- A hinged window over the circuit label on a breaker's front. The label must be readable through it.
- Yearly need: 30,000.
- Datum: the hinge axis, 0.7 mm in front of the breaker's flat face, at the flap's mid-width.
- Two knuckles on the breaker hold it, each from 6.7 to 8.2 mm off the middle and reaching 1.5 mm to either side of the axis. Their bores are 1.21 mm, with a slit 1.0 mm wide that opens straight away from the face.
- The lever's slot begins 13.1 mm from the axis. Switched off, the lever leans toward the hinge and comes within 12.2 mm of the axis. On the hinge's other side the flat face ends 1.8 mm from the axis, in a rounded edge. The next breaker begins 8.9 mm to one side of the middle.
- A fingernail opens it by 120°, where it must stop. Shut or fully open, it should stay put and not come out of its knuckles.
- Indoors, -5 to 40 °C.

Polycarbonate is clear and tough enough for pins that are squeezed into their bores, and one moulding can include plate, pins and stop.

The plate is 17 mm wide, 1.3 mm thick and reaches 11.5 mm from the axis, short of the lever's slot. As it opens, it clears the leaning lever by 0.7 mm. Beside the hinge it narrows to 13.2 mm to pass between the knuckles.

The pins are 1.3 mm across in 1.21 mm bores, so friction holds the flap both shut and fully open. Two flats reduce them to 1.0 mm, parallel to the plate. They line up with the slits only when the flap stands square to the face. It is fitted in that position, and can't slip out when shut or at 120°.

A raised roll along the hinge comes down on the breaker's face at 120° and stops the swing. At the free edge, a ridge 8 mm long stands 0.35 mm proud for the fingernail. Low rims run along both sides.

Shut, the plate's edges lie 0.05 mm off the face, and a paper label is about 0.1 mm thick. Under a flat plate, with the label's edge 2 mm from the axis, the flap's free edge would stay 0.3 mm ajar. So the underside has a recess 0.2 mm deep and 15 mm wide, from 2 to 10.5 mm from the axis. It leaves 0.25 mm for a label of up to 14.5 x 8 mm; 1.1 mm of plate remains over it.

The model, in CadQuery:

```python
"""Label flap. Its flatted pins pass the slits of the knuckles only while it stands square to the front.

Drawn shut. X and Y are measured from the breaker's origin: the hinge axis runs along Z at X = -20.3, Y = 60.7.
Z is measured from the flap's mid-width, which stands at Z = -8.9 in the breaker.
The breaker's face lies at Y = 60, and Y points away from it.
"""

from math import cos, radians, sin
import cadquery as cq

SIDES = (1, -1)
FLAP_AXIS, FLAP_PIN, FLAP_W, FLAP_TOP, FLAP_SWING = (-20.3, 60.7), 1.3, 17, -8.8, 120
FLAP_FLATS = 1  # across the hinge pins
LABEL_SPAN, LABEL_W, LABEL_DEPTH = (2, 10.5), 15, 0.2  # of the label's recess; its span is measured from the hinge axis
KNUCKLE_Z = (6.7, 8.2)
DRUM_W = 8
ACROSS_H = "ZX"  # sketch in Z and X, extruded along Y


def polar(radius, angle, about=(0, 0)):
    return about[0] + radius * cos(radians(angle)), about[1] + radius * sin(radians(angle))


def mid(span):
    return (span[0] + span[1]) / 2


v, h = FLAP_AXIS
inner, outer = KNUCKLE_Z[0] - 0.1, FLAP_W / 2

piece = (
    cq.Workplane(ACROSS_H, origin=(0, h - FLAP_PIN / 2, 0))
    .polyline([(-inner, v), (inner, v), (inner, v + 1.7), (outer, v + 1.7),
               (outer, FLAP_TOP), (-outer, FLAP_TOP), (-outer, v + 1.7), (-inner, v + 1.7)])
    .close()
    .extrude(FLAP_PIN)
    .edges("|Y").edges(">X").fillet(0.6)
)

pin = (
    cq.Workplane("XY", origin=(v, h, -KNUCKLE_Z[1]))
    .circle(FLAP_PIN / 2)
    .extrude(2 * KNUCKLE_Z[1])
)
piece = piece.union(pin)

for side in SIDES:
    flats = (
        cq.Workplane("XY", origin=(v, h, side * inner))
        .pushPoints([(0, face * mid((FLAP_FLATS / 2, FLAP_PIN))) for face in SIDES])
        .rect(FLAP_PIN, FLAP_PIN - FLAP_FLATS / 2)
        .extrude(side * (KNUCKLE_Z[1] - inner))
    )
    piece = piece.cut(flats)

# Recess in the underside, for the paper label on the breaker's face
recess = (
    cq.Workplane(ACROSS_H, origin=(v + mid(LABEL_SPAN), h - FLAP_PIN / 2, 0))
    .rect(LABEL_W, LABEL_SPAN[1] - LABEL_SPAN[0])
    .extrude(LABEL_DEPTH)
)
piece = piece.cut(recess)

# Side rims, nail grip, and the roll along the hinge that stops it when open
rim = (v + 1.7, FLAP_TOP - 0.5)
rims = (
    cq.Workplane(ACROSS_H, origin=(0, h, 0))
    .pushPoints([(side * (outer - 0.4 - FLAP_PIN / 2), mid(rim)) for side in SIDES])
    .rect(FLAP_PIN, rim[1] - rim[0])
    .extrude(0.9)
)
grip = cq.Workplane("XY", origin=(FLAP_TOP - 0.5, h + 0.5, 0)).box(1, 1, DRUM_W)

heel = polar(1.5, 180 - FLAP_SWING, FLAP_AXIS)
back = 270 - FLAP_SWING  # square to the line from the hinge to the heel
roll = (
    cq.Workplane("XY", origin=(0, 0, -inner))
    .moveTo(v, h)
    .lineTo(heel[0] + FLAP_PIN / 2, h)
    .lineTo(heel[0] + FLAP_PIN / 2, heel[1])
    .threePointArc(polar(FLAP_PIN / 2, back / 2, heel), polar(FLAP_PIN / 2, back, heel))
    .lineTo(*polar(FLAP_PIN / 2, back, FLAP_AXIS))
    .close()
    .extrude(2 * inner)
)

result = piece.union(rims).union(grip).union(roll)
```
